- Closes the open end of a hood over a notching tool. The operator lets it down onto the work before a cut and raises it to change tools.
- Datum: the table's top for height, the hood's end face for depth.
- Hood: 324 mm wide outside. The opening in its end reaches up to 210 mm.
- Two M8 knob studs, one on each side of the hood, sit 34 mm in from the end, at 170 mm height. They clamp the guard.
- Travel: 120 mm, down to just above the table.
- A magnet holder, 25 x 36 mm, goes on the rear side. With the guard raised it is centred 55 mm in from the end, at 326 mm.
- Loads: hand force and knocks from plate edges.
- 300 pieces a year.

The guard wraps the hood's end as a U of 2 mm DC01 sheet, 330 mm wide outside, so the hood itself guides it. Inside it is 326 mm wide, which gives 1 mm of play on each side. At 324 mm, just the hood's width, it would have none, and with paint and bending tolerances it would jam. The knobs spring the sides in against the hood as they clamp. Two bends make it stiff enough for knocks, and no dedicated tool is needed.

Height comes from the lowered position. The bottom edge is then 4 mm above the table, and the opening must stay covered up to 210 mm. At 222 mm high the guard reaches 226, an overlap of 16 mm.

The sides run back 71 mm. That leaves room for the magnet holder, which sits above the slot and a little farther back. Each side has one upright slot, 10 mm wide and 128 mm long, which gives the 8 mm stud its 120 mm of travel. The slots stop short of the top and bottom edges, so the guard can't drop off when the knobs are loose.

The model, in FreeCAD:

```python
"""Notch guard. Wraps the hood's end, and is let down onto the work.

Drawn raised. Heights count from the floor: the table's top is at z = 812. The hood's end face is at x = 885.
"""

import FreeCAD as App
import Part
from FreeCAD import Vector

SHEET_T = 2
BEND_R = 2
HOOD_Y = 162
SHEAR_HOOD_X = (441, 885)
GUARD_X, GUARD_Z, GUARD_KNOB, GUARD_TRAVEL, GUARD_PLAY = 816, (936, 1158), (851, 982), 120, 0.3
GUARD_SIDE_PLAY = 1  # on each side of the hood, for paint and bending tolerances


def slot_y(a, b, width, y0, y1):
    """A slot between the centres a and b, from y0 to y1."""
    a, b = Vector(a[0], y0, a[1]), Vector(b[0], y0, b[1])
    along = (b - a).normalize() * (width / 2)
    side = along.cross(Vector(0, 1, 0))
    wire = Part.Wire([
        Part.LineSegment(a + side, b + side).toShape(),
        Part.Arc(b + side, b + along, b - side).toShape(),
        Part.LineSegment(b - side, a - side).toShape(),
        Part.Arc(a - side, a - along, a + side).toShape(),
    ])
    return Part.Face(wire).extrude(Vector(0, y1 - y0, 0))


def rounded_block(end, half, r):
    """A block from GUARD_X to end, with its upright edges at the end rounded."""
    block = Part.makeBox(end - GUARD_X, 2 * half, GUARD_Z[1] - GUARD_Z[0], Vector(GUARD_X, -half, GUARD_Z[0]))
    corners = [e for e in block.Edges
               if e.CenterOfMass.x > end - 0.01 and abs(e.CenterOfMass.y) > half - 0.01]
    return block.makeFillet(r, corners)


end, half, (x, z) = SHEAR_HOOD_X[1] + SHEET_T + GUARD_PLAY, HOOD_Y + GUARD_SIDE_PLAY + SHEET_T, GUARD_KNOB
guard = rounded_block(end, half, BEND_R + SHEET_T)
guard = guard.cut(rounded_block(end - SHEET_T, half - SHEET_T, BEND_R))
guard = guard.cut(slot_y((x, z + 1), (x, z + GUARD_TRAVEL - 1), 10, -half, half))

result = guard
Part.show(result)
```
